- Centre section of a see-through blue micro servo: motor and sensor below, gears above. 300,000 a year, indoors, straight-pull mould.
- Datum: X from the middle, heights from the lower joint, mm.
- Covers meet it at 0 (23.2 x 12.2) and 11.4 (23 x 12; opening 20.8 x 9.8).
- Inserted from below, front faces at 10.1: motor at X -5.75, 10 across, 8 over end-facing flats, nose 3.5 x 0.8; potentiometer at X 5.8, 9 across, bush 2.4 x 0.9, peg 1.0 x 0.9 at X 9.1.
- Steel pin, 1.0, at X 0, foot at 8.9; about 13 N sideways at stall.
- Gear 1: X 0, 9.82 across, underside 11.3; radius 1.1 to 2.5 needs 0.5 free below.
- Gear 2: X 5.8, underside 12.05; pushes down.
- Circuit board's back at 1.35.
- Four 1.0 screws pass at X ±10.2, Y ±4.7.
- Ribbon lead, 3.3 x 1.1, leaves at the +X end on the joint.

One moulding locates the foot of every axis: one tool sets the centres. It is clear ABS, injection moulded, with everything opening up or down.

The deck is 1.1 mm thick between the pockets and a 0.2 mm recess under gear 1. The motor's pocket leaves 0.96 mm of side wall. Lead-ins guide nose, bush and peg into their holes, which are 0.02 mm larger.

The pin is pressed into a blind hole of 0.985 mm. Around it a small pillar carries gear 1, and a trench 0.4 mm deep keeps the zone beyond it free. Where the trench overlaps the pockets the deck is only 0.7 mm thick, in strips at most 1.25 mm wide, which fill from the thicker plastic round them. Gear 2 stands on a 4 mm hub, cut off 0.75 mm from its axis so that gear 1 can pass.

A 0.5 mm lip locates the upper cover and stops short where gear 1 runs. Ribs end 0.15 mm above the board. The screw holes, 1.2 mm at their narrowest, are cored from both ends. Half a notch, 0.45 mm deep, grips the lead.

The model, in FreeCAD:

```python
"""Middle case. Gear deck over the pockets of motor and potentiometer; z = 0 on the bottom cover.

The heights among the constants, such as DECK and GEAR_Z, count from the servo's base, 3.8 lower."""

import FreeCAD as App
import Part
from FreeCAD import Vector
from math import asin, cos, degrees, radians, sin, tan

LENGTH, CORNER_R, EDGE_R = 23, 0.5, 0.25
WIDTH = 12  # at 11.5 the wall beside the motor is thinner than the 0.9 that ABS fills
DECK = 15.2
LOW_SEAM = 3.8  # between bottom cover and middle case
OUTPUT_X, PIN_X, MOTOR_X = 5.8, 0, -5.75
WALL = 1.1
ROOM_R = 0.3
DRAFT, LIP_DRAFT = 0.5, 5
FLARE = 0.1  # the middle case is flush with the top cover, and its draft widens it this much a side toward the lower seam
SIDE, END = WIDTH / 2 + FLARE - WALL, LENGTH / 2 + FLARE - WALL  # inner faces of the walls there
FIT, GAP, AIR = 0.02, 0.05, 0.15  # close fit that locates a shaft, locating fit, and free gap
FLOAT = 0.1
LEAD_IN = 0.2
DECK_LEAD_IN = 0.3
LIP_T, LIP_H, LIP_FROM = 0.85, 0.5, 3.8
RECESS = 0.2  # in the deck, under gear 1
CORE_X, CORE_Y, CORE_L, CORE_W, RELIEF_W = 0.1, 3.9, 3, 1.9, 3.6
SCREW_X = 10.2
SCREW_Y = 4.7
POST_R = 1.5
CLEAR_D = 1.2
QUADRANTS = [(1, 1), (-1, 1), (-1, -1), (1, -1)]  # counterclockwise
SCREWS = [(i * SCREW_X, j * SCREW_Y) for i, j in QUADRANTS]
SEAT, POCKET_DEPTH = DECK - RECESS - WALL, 4
MOTOR_D = 10
MOTOR_FLATS = 8
NOSE_D = 3.5
POT_D = 9
BUSH_D = 2.4
PEG_D = 1
PEG_X = 3.3
FACE = [0.6, 0.8, 2, 4.2]  # face widths of gears 1 to 3 and the output gear
GEAR_Z = [DECK - RECESS + FLOAT + sum(FACE[:k]) + k * AIR for k in range(len(FACE))]  # their undersides
WELL_R = [1.8, 2.5, 2]
WELL_D = 1.4
TRENCH_DEPTH = 0.4  # a ring in the deck, in which the scar of gear 1 runs clear
PIN_D = 1
PIN_L = 12
PIN_TOP = 24.7
PIN_PRESS = 0.015
HUB_D = 4
HUB_CUT = 0.75
GEAR_ROOM_D = 10.1
WIRE_D = 1.1
NOTCH_H = 0.9
BOARD_Z = LOW_SEAM + WIRE_D / 2
BOARD_T = 0.8
RIB_X = 2.2
RIB_W = 1
RIB_H = 0.7
END_RIB_Y = 3.2


# A plan is a counterclockwise list of arcs (centre x, centre y, radius, start angle, end angle), joined by tangent lines.

def rounded_rectangle(length, width, r, x=0):
    return [(x + i * (length / 2 - r), j * (width / 2 - r), r, 90 * k, 90 * k + 90)
            for k, (i, j) in enumerate(QUADRANTS)]


def slot(length, width, x=0, y=0):
    r = width / 2
    return [(x + length / 2 - r, y, r, -90, 90), (x - length / 2 + r, y, r, 90, 270)]


def low_seam():
    """The outside of the case at its lower seam."""
    return rounded_rectangle(LENGTH + 2 * FLARE, WIDTH + 2 * FLARE, CORNER_R + FLARE)


def room(inset=0, post=POST_R):
    """The inside of the case, between its walls and corner posts."""
    reach = post + ROOM_R  # from a screw to the centres of the roundings beside its post
    turn = degrees(asin((LENGTH / 2 - WALL - inset - ROOM_R - SCREW_X) / reach))
    plan = []
    for k, (x, y) in enumerate(SCREWS):
        a = 90 * k
        first, last = a + 270 + turn, a + 180 - turn
        plan += [
            (x + reach * cos(radians(first)), y + reach * sin(radians(first)), ROOM_R, a, a + 90 + turn),
            (x, y, post, first, last),
            (x + reach * cos(radians(last)), y + reach * sin(radians(last)), ROOM_R, a - turn, a + 90),
        ]
    return plan


def outline(plan, z=0, inset=0):
    """The wire of a plan at a height, moved inward by the inset."""
    runs = []
    for x, y, r, start, end in plan:
        r += -inset if end > start else inset
        runs.append([Vector(x + r * cos(radians(a)), y + r * sin(radians(a)), z)
                     for a in (start, (start + end) / 2, end)])
    edges = []
    for run, following in zip(runs, runs[1:] + runs[:1]):
        edges.append(Part.Arc(*run).toShape())
        if (following[0] - run[2]).Length > 1e-6:
            edges.append(Part.LineSegment(run[2], following[0]).toShape())
    return Part.Wire(edges)


def lean(height, angle=DRAFT):
    """What the draft takes off a wall over its height."""
    return height * tan(radians(angle))


def drafted(plan, start, end, angle=DRAFT):
    """A plan extruded from one height up to another, narrowing by the draft on its way."""
    return Part.makeLoft([outline(plan, start), outline(plan, end, lean(end - start, angle))], True, True)


def slab(low, high, start, end):
    """A bar across the case, with its sides at the two x of low at the start and of high at the end."""
    corners = [(low[0], start), (low[1], start), (high[1], end), (high[0], end), (low[0], start)]
    profile = Part.makePolygon([Vector(x, -MOTOR_D, z) for x, z in corners])
    return Part.Face(profile).extrude(Vector(0, 2 * MOTOR_D, 0))


def rectangle(x, y, length, width, z):
    corners = QUADRANTS + QUADRANTS[:1]
    return Part.makePolygon([Vector(x + i * length / 2, y + j * width / 2, z) for i, j in corners])


deck, seat = DECK - LOW_SEAM, SEAT - LOW_SEAM
mouth, board_back = seat - POCKET_DEPTH, BOARD_Z + BOARD_T + AIR - LOW_SEAM
case = drafted(low_seam(), 0, deck)
case = case.cut(drafted(room(-FLARE), 0, mouth))

# Pockets
motor_r, flat, more = MOTOR_D / 2 + GAP, MOTOR_FLATS / 2 + GAP, lean(seat)
motor = Part.makeCone(motor_r + more, motor_r, seat, Vector(MOTOR_X, 0, 0))
motor = motor.common(slab((MOTOR_X - flat - more, MOTOR_X + flat + more), (MOTOR_X - flat, MOTOR_X + flat), 0, seat))
motor = motor.makeFillet(EDGE_R, [e for e in motor.Edges if e.CenterOfMass.z > seat - 0.01])
case = case.cut(motor)

pot_r = POT_D / 2 + GAP
relief_l = END + MOTOR_X - 2 * GAP
case = case.cut([
    Part.makeCone(pot_r + lean(POCKET_DEPTH), pot_r, POCKET_DEPTH, Vector(OUTPUT_X, 0, mouth)),
    drafted(slot(CORE_L, CORE_W, CORE_X, CORE_Y), mouth, seat),
    drafted(slot(CORE_L, CORE_W, CORE_X, -CORE_Y), mouth, seat),
    drafted(rounded_rectangle(relief_l, RELIEF_W, CORNER_R, MOTOR_X - relief_l / 2), mouth, seat),
])
pot_lead_in = Part.makeCone(POT_D / 2 + DECK_LEAD_IN, POT_D / 2, DECK_LEAD_IN, Vector(OUTPUT_X, 0, mouth))
case = case.cut(pot_lead_in.common(drafted(room(-FLARE), 0, seat)))

# Ribs that keep the board from rising, 0.15 clear of its back
less = 2 * lean(mouth - board_back)
ribs = []
for j in (-1, 1):
    for x, y, length, width in ((RIB_X, j * SIDE, RIB_W, 2 * RIB_H), (END, j * END_RIB_Y, 2 * RIB_H, RIB_W)):
        ribs.append(Part.makeLoft([
            rectangle(x, y, length - less, width - less, board_back),
            rectangle(x, y, length, width, mouth),
        ], True, True))
case = case.fuse(ribs)

# Lip for the top cover, left out where gear 1 runs
lip_top, lip_end = deck + LIP_H, LIP_FROM + lean(LIP_H, LIP_DRAFT)
lip = drafted(room(GAP, POST_R + GAP), deck, lip_top, LIP_DRAFT)
lip = lip.cut(drafted(room(GAP + LIP_T, POST_R + GAP + LIP_T), deck, lip_top, -LIP_DRAFT))
lip = lip.cut(slab((PIN_X - LIP_FROM, PIN_X + LIP_FROM), (PIN_X - lip_end, PIN_X + lip_end), deck, lip_top))
case = case.fuse(lip)

# Recess and trench under gear 1, and the thrust seats of gears 1 and 2
hub_z, hub_top = deck - RECESS, GEAR_Z[1] - LOW_SEAM
hub_flat, hub_lean = OUTPUT_X - HUB_CUT, lean(hub_top - hub_z)
hub = Part.makeCone(HUB_D / 2, HUB_D / 2 - hub_lean, hub_top - hub_z, Vector(OUTPUT_X, 0, hub_z))
hub = hub.rotated(Vector(OUTPUT_X, 0, 0), Vector(0, 0, 1), 180)  # the cone's seam goes with the part cut off
hub = hub.common(slab((hub_flat, hub_flat + HUB_D), (hub_flat + hub_lean, hub_flat + HUB_D), hub_z, hub_top))
case = case.fuse(hub)
case = case.cut(Part.makeCylinder(GEAR_ROOM_D / 2, RECESS, Vector(PIN_X, 0, deck - RECESS)))
trench_z = deck - RECESS - TRENCH_DEPTH
case = case.cut(Part.makeCylinder(WELL_R[0] + WELL_D / 2, TRENCH_DEPTH, Vector(PIN_X, 0, trench_z)))
case = case.fuse(Part.makeCylinder(WELL_R[0] - WELL_D / 2, FLOAT + TRENCH_DEPTH, Vector(PIN_X, 0, trench_z)))

# Holes in the deck, with lead-ins for the motor's nose and the potentiometer's bush and peg
for x, d in ((MOTOR_X, NOSE_D), (OUTPUT_X, BUSH_D), (OUTPUT_X + PEG_X, PEG_D)):
    case = case.cut(Part.makeCylinder((d + FIT) / 2, GEAR_Z[1] - SEAT, Vector(x, 0, seat)))
    case = case.cut(Part.makeCone(d / 2 + DECK_LEAD_IN, d / 2, DECK_LEAD_IN, Vector(x, 0, seat)))

# Blind socket that the gear pin is pressed into
case = case.cut(Part.makeCylinder((PIN_D - PIN_PRESS) / 2, PIN_L, Vector(PIN_X, 0, PIN_TOP - PIN_L - LOW_SEAM)))
case = case.cut(Part.makeCone(PIN_D / 2 - LEAD_IN, PIN_D / 2 + LEAD_IN, 2 * LEAD_IN,
                              Vector(PIN_X, 0, GEAR_Z[0] - LOW_SEAM - 2 * LEAD_IN)))

# Screw holes, cored from both ends
flare = CLEAR_D / 2 + lean(deck / 2)
for x, y in SCREWS:
    case = case.cut(Part.makeCone(flare, CLEAR_D / 2, deck / 2, Vector(x, y, 0)))
    case = case.cut(Part.makeCone(CLEAR_D / 2, flare, deck / 2, Vector(x, y, deck / 2)))

# Half of the notch that grips the lead
notch = Part.Face(outline(slot(3 * WIRE_D + AIR, NOTCH_H)))
notch.Placement = App.Placement(Vector(END - GAP, 0, 0), App.Rotation(Vector(1, 1, 1), 120))
case = case.cut(notch.extrude(Vector(2 * WALL, 0, 0)))

result = case.removeSplitter()
Part.show(result)
```
